In a telescopic boom, adjustable screws at each tube's mouth take up the side play of the tube sliding inside. The tube wall is only 6 mm thick, too thin to hold them. This part gives them a thread, one on each side of the mouth.

Datum: the mouth's edge and the underside of the tube's floor.

- The outer wall is flat from 30 to 110 mm up; below that it bends inward.
- M16 screws, 40 mm long, at 32 mm back and 88 mm up, and at 42 mm back and 55 mm up. Their tips bear 10 mm inside the wall's outer face; an 8 mm lock nut sits outside.
- The next tube's mouth stands 85 mm back when closed.
- Side force about 0.7 kN, from an 800 kg pane and its head on a 2° slope. Turning the pane sideways adds a twist of up to 1.6 kN m, which the screws share with the tube's other guides.
- Outdoors; 80 a year.

The screws set the thickness. From a tip 10 mm inside the wall's outer face, a 40 mm screw reaches 30 mm outside it. A 20 mm plate and the 8 mm nut use 28 mm, so the nut is fully engaged. Twenty millimetres is also 1.25 times the thread diameter, so the thread is no weaker than the screw.

The plate runs from 2 to 80 mm behind the mouth, which leaves a weld edge in front and 5 mm to the next tube when closed. It rises from 28 to 110 mm, so all but its lowest 2 mm lies on the flat of the wall, and it stops where the roof bend begins. Its upper corners are rounded at 20 and 24 mm.

S355 matches the tube it is welded to. The blank is laser cut, tumbled and tapped, then painted after welding.

The model, in build123d:

```python
"""Second collar. x runs back and y up from the boom's pivot: the mouth's edge is at x = -1210, and the underside of the tube's floor at y = 111. z runs through the plate's thickness."""

import math
from collections import namedtuple
from build123d import *

Around = namedtuple("Around", "x y r")
Section = namedtuple("Section", "front rear bottom top half chamfer screws")
FIRST = Section(-1125, 200, 100, 244, 59, 28, ((-1090, 200), (-1080, 158)))
SECOND = Section(-1210, 195, 111, 235, 49, 24, ((-1178, 199), (-1168, 166)))
COLLAR_L = 80
COLLAR_T = 20
COLLAR_UP = 4
COLLAR_NIPPLE = (-1113, 180)


def outline(*corners):
    """A face from corners, rounded corners and round ends."""
    if sum(a[0] * b[1] - a[1] * b[0] for a, b in zip(corners, corners[1:] + corners[:1])) < 0:
        corners = corners[::-1]
    centres = [Vector(c[0], c[1]) for c in corners]
    radii = [c.r if isinstance(c, Around) else 0 for c in corners]
    runs = []
    for k in range(len(corners)):
        a, b, n = centres[k - 1], centres[k], centres[k] - centres[k - 1]
        way = n.normalized().rotate(Axis.Z, math.degrees(math.asin((radii[k] - radii[k - 1]) / n.length)) * -1)
        out = Vector(way.Y, -way.X)
        runs.append([a + out * radii[k - 1], b + out * radii[k], way])
    arcs = []
    for k, corner in enumerate(corners):
        before, after = runs[k], runs[(k + 1) % len(runs)]
        if len(corner) == 3 and not radii[k]:
            back = corner[2] * math.tan(math.radians(before[2].get_angle(after[2])) / 2)
            before[1], after[0] = before[1] - before[2] * back, after[0] + after[2] * back
        arcs.append(Edge.make_tangent_arc(before[1], before[2], after[0]) if len(corner) == 3 else None)
    return Face(Wire([edge for run, arc in zip(runs, arcs) for edge in (Edge.make_line(run[0], run[1]), arc) if edge]))


def holes(d, *points):
    with Locations(*points):
        Hole(d / 2)


section = SECOND

x, low, high = section.front, section.bottom + section.chamfer + COLLAR_UP, section.top - 14
with BuildPart() as part:
    extrude(outline((x + 2, low, 4), (x + COLLAR_L, low, 4), (x + COLLAR_L - 12, high, 24), (x + 2, high, 20)), COLLAR_T)
    holes(16, *section.screws)
    if section == FIRST:
        holes(6, COLLAR_NIPPLE)

result = part.part
```
